The rear bay of a rail cart needs a floor that keeps dirt from the running gear off the wiring and carries a 0.55 kg terminal strip. It fits between a bulkhead and the rear wall, 278 mm apart, and between two side ledges 718 mm apart; a beam 50 mm wide crosses under it, its middle 124 mm behind the bulkhead. Measured from the bulkhead and the centre line, the strip's two M5 screws stand at 69 mm back, 188 mm to the far side and 208 mm to the near side, and can't be reached from below. Cables rise through it in grommets: two of 7 mm at 28 back and 250 far, one of 7 mm at 76 back and 235 far, and three of 4 to 5 mm at 224 back and 340 near. Thirty are made a year.

Bulkhead, ledges and beam hold this plate on three sides and across, and it carries little more than itself. Plain S235, 5 mm thick, is enough, cut to 278 x 718 mm so that it can be welded to its neighbours.

The thickness is set by the screws. With no access from below, the strip needs threads in the floor itself, and 5 mm gives an M5 screw a full diameter of thread. Nuts or welded studs aren't needed.

The two motor leads share a 40 mm hole. The single 7 mm cable and the group of three thin ones each get a 20 mm hole, whose grommet leaves 14 mm clear. All three holes miss the beam below; the nearest ends 13 mm short of it. The laser cuts the outline, and the two thread holes are drilled and tapped.

CAD program (build123d, mm):

```python
"""Rear floor. x runs back from the cart's front face, and the bulkhead's face on this plate lies at x = 1836;
y runs from the centre line to the far side, z up from the plate's underside."""

from build123d import *

LENGTH = 2120
WIDTH = 820
WALL = 6
UPPER_IN = WIDTH / 2 - WALL
LEDGE_W = 45
LEDGE_IN = UPPER_IN - LEDGE_W
WELL = (285, 1830)  # the open part, between the bulkheads
FLOOR_T = 5
STRIP_AT = (1905, -10)
STRIP_SCREWS = [(0, -198), (0, 198)]
SMALL_HOLE = 20
WIDE_HOLE = 40
MOTOR_GROMMET = (1864, 250)
FLOOR_GROMMETS = [(1912, 235), (2060, -340)]
LOW = (Align.CENTER, Align.CENTER, Align.MIN)

with BuildPart() as part:
    with Locations(((WELL[1] + LENGTH) / 2, 0)):
        Box(LENGTH - WELL[1] - 2 * WALL, 2 * LEDGE_IN, FLOOR_T, align=LOW)
    with Locations(MOTOR_GROMMET):
        Hole(WIDE_HOLE / 2)
    with Locations(*FLOOR_GROMMETS):
        Hole(SMALL_HOLE / 2)
    with Locations(STRIP_AT), Locations(*STRIP_SCREWS):
        Hole(5 / 2)  # M5

result = part.part
```
